One connector should serve all eight tube joints of a drone's undercarriage. At each, a 16 x 1.5 mm aluminium tube runs straight through and a second one meets it at 90°. Datum: the crossing of the two axes. The second tube ends 10.5 mm from it. Both tubes are drilled 3.2 mm: the through tube at the crossing, square to both axes; the other 20 mm from the crossing, parallel to the through tube. In a hard landing 412 N comes down the second tube. The joints stand in wet crops, mud and spray, and depots take them apart with hand tools. That makes 800 a year.

Two crossing sleeves are awkward to mill, and a mould would need slides for the bores, so they are printed in PA12 powder, which needs no supports and doesn't corrode.

Both bores are 16.4 mm, because printed holes need 0.4 mm of play. The through sleeve is 21 mm outside and 26 mm long, with 2.3 mm of wall. The stem is slightly slimmer and ends 29 mm from the crossing, so it holds 18.5 mm of the second tube.

That tube stands on a floor 10.5 mm from the crossing. A 13 mm hole passes through the floor, but the tube's whole wall still rests on it: 412 N on 68 mm² is 6 MPa, low for nylon. The landing load thus doesn't hang on the bolts.

One M3 bolt crosses each tube. Small flats, 20 mm apart, seat its head and nut on the round sleeves. The mouths are chamfered for assembly.

The part in build123d (millimetres):

```python
"""Tee. One tube runs through along x; the other stands in the stem, along z."""

from build123d import *

SIDES = (1, -1)
CLEARANCE = {2.5: 2.9, 3: 3.4, 4: 4.5, 5: 5.5}
LEAD_IN = 0.4
PRINT_PLAY = 0.4
LEG_D = 16
LEG_WALL = 1.5
TEE_D, TEE_BORE, TEE_RUN, TEE_STEM, TEE_BOLT, TEE_GRIP = 21, LEG_D + PRINT_PLAY, 26, 29, 20, 10
TEE_FLOOR = TEE_D / 2
X, Y, Z = Vector(1, 0, 0), Vector(0, 1, 0), Vector(0, 0, 1)
ON_BASE = (Align.CENTER, Align.CENTER, Align.MIN)


def rod(start, way, d, length, mode=Mode.ADD):
    with Locations(Plane(start, z_dir=way)):
        Cylinder(d / 2, length, align=ON_BASE, mode=mode)


def bore(start, way, d, depth):
    rod(start, way, d, depth, Mode.SUBTRACT)


def lead_in(mouth, way, d, size=LEAD_IN):
    with Locations(Plane(mouth, z_dir=way)):
        Cone(d / 2 + size, d / 2, size, align=ON_BASE, mode=Mode.SUBTRACT)


def bolt_seats(middle, way):
    """A cross hole in a printed sleeve, with a flat for the head and one for the nut."""
    bore(Vector(middle) - way * TEE_D, way, CLEARANCE[3], 2 * TEE_D)
    for s in SIDES:
        bore(Vector(middle) + way * s * TEE_GRIP, way * s, 7.5, 2)


with BuildPart() as tee:
    rod((-TEE_RUN / 2, 0, 0), X, TEE_D, TEE_RUN)
    rod((0, 0, 0), Z, TEE_D - 0.4, TEE_STEM)
    bore((-TEE_RUN / 2, 0, 0), X, TEE_BORE, TEE_RUN)
    bore((0, 0, TEE_FLOOR), Z, TEE_BORE, TEE_STEM)
    bore((0, 0, 0), Z, LEG_D - 2 * LEG_WALL, TEE_STEM)
    bolt_seats((0, 0, 0), Y)
    bolt_seats((0, 0, TEE_BOLT), X)
    lead_in((0, 0, TEE_STEM), -Z, TEE_BORE)
    for s in SIDES:
        lead_in((s * TEE_RUN / 2, 0, 0), -X * s, TEE_BORE)

result = tee.part
```
